Fixed foot of a robot arm, 1,200 a year. Heights are from the plinth's top; x runs rearward from the slewing axis, y across.

- Plinth: 400 square, M16 anchors on a 280 square.
- Slewing reducer: output face at 96, spigot 150, nine M10 on circle 118 in threes 30° apart, 6 mm dowel between two threes at radius 59. Its turning case is 222 across, 176 below 118, and ends at 102. Grease must reach its middle from outside.
- Turntable: floor at 196; skirt bore 346 from 186 up; its stop lug sweeps down to 179, out to radius 197.
- Cable tube, 45 across, pressed in on the axis. Six cables leave it rearward, through a clamp under the deck (seat at 48, two M5 at x = 105, y = ±33), into a connector box at x = 196, which six M6 hold over a 1 mm rubber gasket, squeezed to 0.8: y = ±88 at heights 38 and 129, y = ±30 at 55.5.
- Travel stop: seat at x = 175, height 80; M10 at y = ±34, 12 mm dowels at ±56. It takes 31 kN sideways at height 194.
- Bottom cover: 314 across, O-ring bore 280, six M5 on circle 298.

Crash: 20 kN m of overturning. Coolant splashes it.

The foot never moves, so its weight costs no drive torque, and grey iron is the cheap choice. It is sand-cast upright with 1° of draft, then milled from below, above and behind. The rear neck's sides, 137 high, are still drawn without draft: the pattern must widen each by 2.4 toward the foot.

A 36 mm deck divides the drum, between heights 61 and 97: the reducer turns above it and the cables run below. Under the reducer's screws the deck is 35 thick. Round the cable tube its underside is hollowed up to 70, where the tube ends, so that the cables have room to bend. The drum's wall is 7.6 to 9.5.

The drum's weakest ring is where the cable tunnel, 162 wide and 26 high, breaks the wall. Counting that arc as missing, the section modulus is about 1.9 × 165² × 9 = 466,000 mm³, so 20 kN m gives 43 MPa. Grey iron breaks at about 200. The deck is weaker: as a flat plate held between its boss and the drum, it would see about 750 MPa at 12 thick, and this crash would crack it. At 36 thick that falls to 750 / 3² = 83 MPa, and at least 2 of air is left under the reducer's case, where the boss rises to 100. The boss comes down to 61 too. At the rim of the reducer's output, 75 from the axis, a plate held there and at the drum sees 1.32 × 20,000,000 / (161 × 26²) = 243 MPa, so at 26 thick the boss would crack next. At 35 thick that falls to 134 MPa, the most anywhere in the deck, or to 169 if the drum's thin wall lets the deck's edge tilt. So the deck holds, in the worse case with 31 MPa to spare. It takes 11 kg more iron than a 12 mm deck. The slewing joint's designer is asked for nine M10 50 long, which reach 15 into the reducer; at 40 long they would reach only 5.

Four corner pads stand 3 proud, so only they bear on the plinth. The stop sits in its own bay above the tunnel. The dowel's hole is a radial slot, because the 150 pilot already centres the reducer. Grease enters through a hole drilled in along the deck.

The part in CadQuery (millimetres):

```python
"""Base. J1 is the slewing joint."""

from math import cos, radians, sin
import cadquery as cq


def spoke(radius, angle):
    return radius * cos(radians(angle)), radius * sin(radians(angle))


def polar(pcd, count, first=0):
    return [spoke(pcd / 2, first + 360 * k / count) for k in range(count)]


def grid(us, vs):
    return [(u, v) for u in us for v in vs]


def both(size):
    return -size, size


CLEAR = {10: 11}
GASKET_GAP = 0.8
DRAFT = 1
LEAD = 0.5  # lead-in of most seats
PLAY = 0.04  # widens the slot for the reducer's dowel
GROOVE_DEEP = 2
GROOVE_WIDE = 3.4
DOWEL_D = 6
STOP_DOWEL = (12, 40)
DOWEL_FLOAT = 1  # each way along the radius, in the slot for a reducer's dowel: the pilot centres the output, and the dowel only clocks it
ACCESS_D = 16
ACCESS_PITCH = 1.5
GREASE_WAY = 5
CLAMP_SPAN, CLAMP_W, CLAMP_SEAT_L = 33, 16, 84
GAUGE_D = 4

J1_MOTOR_SEAT = 212
J1_MOTOR_ANGLE = 20
J1_OUT = 74 + 42
J1_OUT_Z = J1_MOTOR_SEAT - J1_OUT
J1_OUT_D, J1_OUT_PCD, J1_TUBE = 150, 118, 45
FOOT, FOOT_TOP, FOOT_RELIEF, FOOT_PAD = 342, 19, 3, 94
DRUM_R, DRUM_TOP, DRUM_WALL = 170.6, 192, 9.6
DECK_FROM, DECK_TO, DECK_BOSS, DECK_BOSS_TOP = 61, 97, 166, 100  # so thick that a crash doesn't crack it
TUBE_FOOT, TUBE_MOUTH = 70, 64  # the deck is hollowed under the cable tube, where the cables bend
NECK_END, NECK_HALF, NECK_FROM, NECK_TO, NECK_WALL = 196, 96, 15, 152, 15
NECK_FACE = NECK_END - GASKET_GAP
FLOOR_OPENING, FLOOR_RING, FLOOR_SEAT = 270, 280, 8
BASE_CLAMP_X = 105
BASE_CLAMP_SEAT = 48
STOP_X = 175
STOP_HALF = 71
STOP_Z = (65, 95)
STOP_MIDDLE = sum(STOP_Z) / 2
CABLE_WAY_TOP, STOP_BAY_FROM, STOP_BAY_X, STOP_SLOT = 49, 62, 172, 30
DRUM_BLEND, EARTH_FACE, EARTH_BOSS, J1_GAUGE_ANGLE, J1_GAUGE_Z, J1_MARK_TOP = 5, 180, 18, -21, 165, 176
FLOOR_THREADS_AT = polar(298, 6, 30)
EARTH_AT = (69, 36)
J1_INLET_ANGLE, J1_INLET_R, J1_INLET_Z = 80, 28, 84


def bore(plane, at, d, mouth, floor):
    """Equal round holes, square to a plane; mouth and floor are measured along its normal."""
    return cq.Workplane(plane).workplane(offset=mouth).pushPoints(at).circle(d / 2).extrude(floor - mouth)


def panel(width, height, radius):
    return cq.Sketch().rect(width, height).vertices().fillet(radius)


def across(u0, u1, v0, v1, radius, start, end):
    """A rounded panel in (y, z), drawn out along x from start to end."""
    return (
        cq.Workplane("YZ", origin=(start, (u0 + u1) / 2, (v0 + v1) / 2))
        .placeSketch(panel(u1 - u0, v1 - v0, radius))
        .extrude(end - start)
    )


def turned(profile):
    """A profile (radius, height) revolved about z."""
    return cq.Workplane("XZ").polyline(profile).close().revolve(360, (0, 0, 0), (0, 1, 0))


def foot_plate(top):
    return (
        cq.Workplane("XY", origin=(0, 0, FOOT_RELIEF))
        .placeSketch(panel(FOOT, FOOT, 3))
        .extrude(top - FOOT_RELIEF, taper=DRAFT)
    )


def drum_blend():
    """The fillet round the drum's foot, which runs out over the sides of the plate."""
    r, top = DRUM_R + DRUM_BLEND, FOOT_TOP + DRUM_BLEND
    u, v = spoke(DRUM_BLEND, 45)
    return (
        cq.Workplane("XZ")
        .moveTo(DRUM_R - 2, FOOT_TOP)
        .lineTo(r, FOOT_TOP)
        .threePointArc((r - u, top - v), (DRUM_R, top))
        .lineTo(DRUM_R - 2, top)
        .close()
        .revolve(360, (0, 0, 0), (0, 1, 0))
        .intersect(foot_plate(top))
    )


def base_outside():
    corner = FOOT - FOOT_PAD
    pads = cq.Sketch().rarray(corner, corner, 2, 2).rect(FOOT_PAD, FOOT_PAD).reset().vertices().fillet(3)
    feet = cq.Workplane("YX", origin=(0, 0, FOOT_RELIEF)).placeSketch(pads).extrude(FOOT_RELIEF, taper=DRAFT)
    drum = cq.Workplane("XY", origin=(0, 0, FOOT_TOP)).circle(DRUM_R).extrude(DRUM_TOP - FOOT_TOP, taper=DRAFT)
    neck = across(*both(NECK_HALF), NECK_FROM, NECK_TO, 5, 130, NECK_FACE)
    stop_bay = across(*both(NECK_HALF - NECK_WALL), STOP_BAY_FROM, NECK_TO - NECK_WALL, 6, STOP_BAY_X, NECK_FACE)
    stop_slot = (
        cq.Workplane("YZ", origin=(STOP_BAY_X, 0, (STOP_MIDDLE + NECK_TO) / 2))
        .rect(2 * STOP_SLOT, NECK_TO - STOP_MIDDLE)
        .extrude(NECK_FACE - STOP_BAY_X)
    )
    stop_foot = (
        cq.Workplane("YZ", origin=(STOP_BAY_X, 0, STOP_MIDDLE))
        .slot2D(2 * STOP_HALF, STOP_Z[1] - STOP_Z[0])
        .extrude(STOP_X - STOP_BAY_X)
    )
    # zero mark of J1
    mark = (
        cq.Workplane("XY", origin=((146 + 184) / 2, (-80 - 62) / 2, NECK_TO - 2))
        .placeSketch(panel(184 - 146, 80 - 62, 3))
        .extrude(J1_MARK_TOP - NECK_TO + 2, taper=DRAFT)
    )
    return (
        foot_plate(FOOT_TOP)
        .union(feet)
        .union(drum)
        .union(drum_blend())
        .union(neck)
        .cut(stop_bay)
        .cut(stop_slot)
        .union(stop_foot)
        .union(mark)
    )


def base_rooms():
    """The room over the deck, and the room under it with the cable tunnel."""
    r, bulge = DRUM_R - DRUM_WALL, DECK_BOSS / 2
    upper = turned([
        (0, DECK_BOSS_TOP), (bulge, DECK_BOSS_TOP), (bulge + 6, DECK_TO), (r - 8, DECK_TO),
        (r - 1, DECK_TO + 6), (r - 1, DRUM_TOP), (0, DRUM_TOP),
    ])
    lower = turned([
        (0, FOOT_RELIEF), (FLOOR_OPENING / 2, FOOT_RELIEF), (FLOOR_OPENING / 2, FOOT_TOP), (r - 5, FOOT_TOP),
        (r, FOOT_TOP + 5), (r, DECK_FROM - 5), (r - 5, DECK_FROM),
        (TUBE_MOUTH / 2, DECK_FROM), (TUBE_MOUTH / 2 - 2, TUBE_FOOT), (0, TUBE_FOOT),
    ])
    clamp_seat = (
        cq.Workplane("XY", origin=(BASE_CLAMP_X, 0, BASE_CLAMP_SEAT))
        .placeSketch(panel(CLAMP_W, CLAMP_SEAT_L, 6))
        .extrude(DECK_FROM + 1 - BASE_CLAMP_SEAT)
    )
    thread_bosses = (
        cq.Workplane("XY", origin=(0, 0, FOOT_TOP - 1))
        .pushPoints(FLOOR_THREADS_AT)
        .circle(17 / 2)
        .extrude(7, taper=3)
    )
    neck_mouth = across(*both(NECK_HALF - NECK_WALL), NECK_FROM + 8, CABLE_WAY_TOP, 6, 125, NECK_FACE)
    y, z = EARTH_AT
    earth_from = y - EARTH_BOSS / 2
    earth_boss = (
        cq.Workplane("YZ", origin=(EARTH_FACE - 18, (earth_from + NECK_HALF) / 2, z))
        .slot2D(NECK_HALF - earth_from, EARTH_BOSS)
        .extrude(18)
    )
    return upper, lower.cut(clamp_seat).cut(thread_bosses).union(neck_mouth).cut(earth_boss)


upper, lower = base_rooms()
base = base_outside().cut(upper).cut(lower)

# foot and floor
FOOT_BOLTS_AT = grid(both(140), both(140))
base = (
    base.cut(bore("XY", FOOT_BOLTS_AT, 36, FOOT_TOP, FOOT_TOP - 1.5))
    .cut(bore("XY", FOOT_BOLTS_AT, 18, FOOT_TOP - 1.5, 0))  # M16 anchors on a 280 square
    .cut(bore("XY", grid(both(113), both(152)), 10, 0, FOOT_TOP))
    .cut(bore("XY", grid(both(152), both(113)), 10, 0, FOOT_TOP))
    .cut(bore("XY", [(0, 0)], 316, 0, FLOOR_SEAT))
    .cut(bore("XY", FLOOR_THREADS_AT, 5, FLOOR_SEAT, FLOOR_SEAT + 9))  # blind, so that no water passes the O-ring
)

# seats of the reducer's output and the cable tube
pilot_r, tube_r = J1_OUT_D / 2, J1_TUBE / 2
base_seats = turned([
    (0, DECK_BOSS_TOP), (pilot_r + LEAD, DECK_BOSS_TOP), (pilot_r, DECK_BOSS_TOP - LEAD), (pilot_r, J1_OUT_Z),
    (tube_r + LEAD, J1_OUT_Z), (tube_r, J1_OUT_Z - LEAD), (tube_r, TUBE_FOOT), (0, TUBE_FOOT),
])
base_bolts_at = [
    spoke(J1_OUT_PCD / 2, J1_MOTOR_ANGLE - post - turn) for post in (0, 120, 240) for turn in (-30, 0, 30)
]
dowel_angle = J1_MOTOR_ANGLE - 60
base_dowel = (
    cq.Workplane("XY", origin=(0, 0, J1_OUT_Z))
    .pushPoints([spoke(J1_OUT_PCD / 2, dowel_angle)])
    .slot2D(2 * DOWEL_FLOAT + DOWEL_D + PLAY, DOWEL_D + PLAY, dowel_angle)
    .extrude(-9)
)
base = (
    base.cut(base_seats)
    .cut(bore("XY", base_bolts_at, CLEAR[10], DECK_FROM, J1_OUT_Z))
    .cut(base_dowel)
    .cut(bore("XY", grid([BASE_CLAMP_X], both(CLAMP_SPAN)), 5, BASE_CLAMP_SEAT, BASE_CLAMP_SEAT + 11))
)

# stop and neck
neck_threads_at = grid(both(88), (38, 129)) + grid(both(30), [(CABLE_WAY_TOP + STOP_BAY_FROM) / 2])
base = (
    base.cut(bore("YZ", grid(both(34), [STOP_MIDDLE]), 10, STOP_X, STOP_X - 19))
    .cut(bore("YZ", grid(both(56), [STOP_MIDDLE]), STOP_DOWEL[0], STOP_X, STOP_X - 21))
    .cut(bore("XZ", [(184, STOP_BAY_FROM + 5)], 8, -NECK_HALF, -(NECK_HALF - NECK_WALL - 6)))
    .cut(bore("YZ", neck_threads_at, 6, NECK_FACE, NECK_FACE - 12))
    .cut(bore("YZ", [EARTH_AT], 5, EARTH_FACE, EARTH_FACE - 12))  # in a bare boss inside the cable tunnel
)

# gauge hole and grease inlet
gauge_plane = cq.Plane(origin=(0, 0, J1_GAUGE_Z), xDir=(0, 0, 1), normal=(*spoke(1, J1_GAUGE_ANGLE), 0))
inlet_plane = cq.Plane(origin=(0, 0, J1_INLET_Z), xDir=(*spoke(1, J1_INLET_ANGLE), 0), normal=(0, 0, 1))
inlet_r, core_d = ACCESS_D / 2, ACCESS_D - ACCESS_PITCH
j1_inlet = (
    cq.Workplane(inlet_plane)
    .polyline([
        (170, 0), (170, inlet_r + 1.5), (170 - 1.5, inlet_r), (156, inlet_r), (156, core_d / 2),
        (J1_INLET_R + 2, core_d / 2), (J1_INLET_R + 2 - 0.3 * core_d, 0),
    ])
    .close()
    .revolve(360, (0, 0, 0), (1, 0, 0))
)
grease_way = (
    cq.Workplane("XZ", origin=(*spoke(J1_INLET_R, J1_INLET_ANGLE), 0))
    .polyline([
        (0, J1_OUT_Z), (GREASE_WAY / 2, J1_OUT_Z), (GREASE_WAY / 2, J1_INLET_Z), (0, J1_INLET_Z - 0.3 * GREASE_WAY),
    ])
    .close()
    .revolve(360, (0, 0, 0), (0, 1, 0))
)
base = base.cut(bore(gauge_plane, [(0, 0)], GAUGE_D, 198, 188)).cut(j1_inlet).cut(grease_way)

# groove for the floor's O-ring
groove_r = FLOOR_RING / 2 - 0.2
groove = (
    cq.Workplane("XY", origin=(0, 0, FLOOR_SEAT))
    .circle(groove_r + GROOVE_WIDE)
    .circle(groove_r)
    .extrude(GROOVE_DEEP)
)

result = base.cut(groove)
```
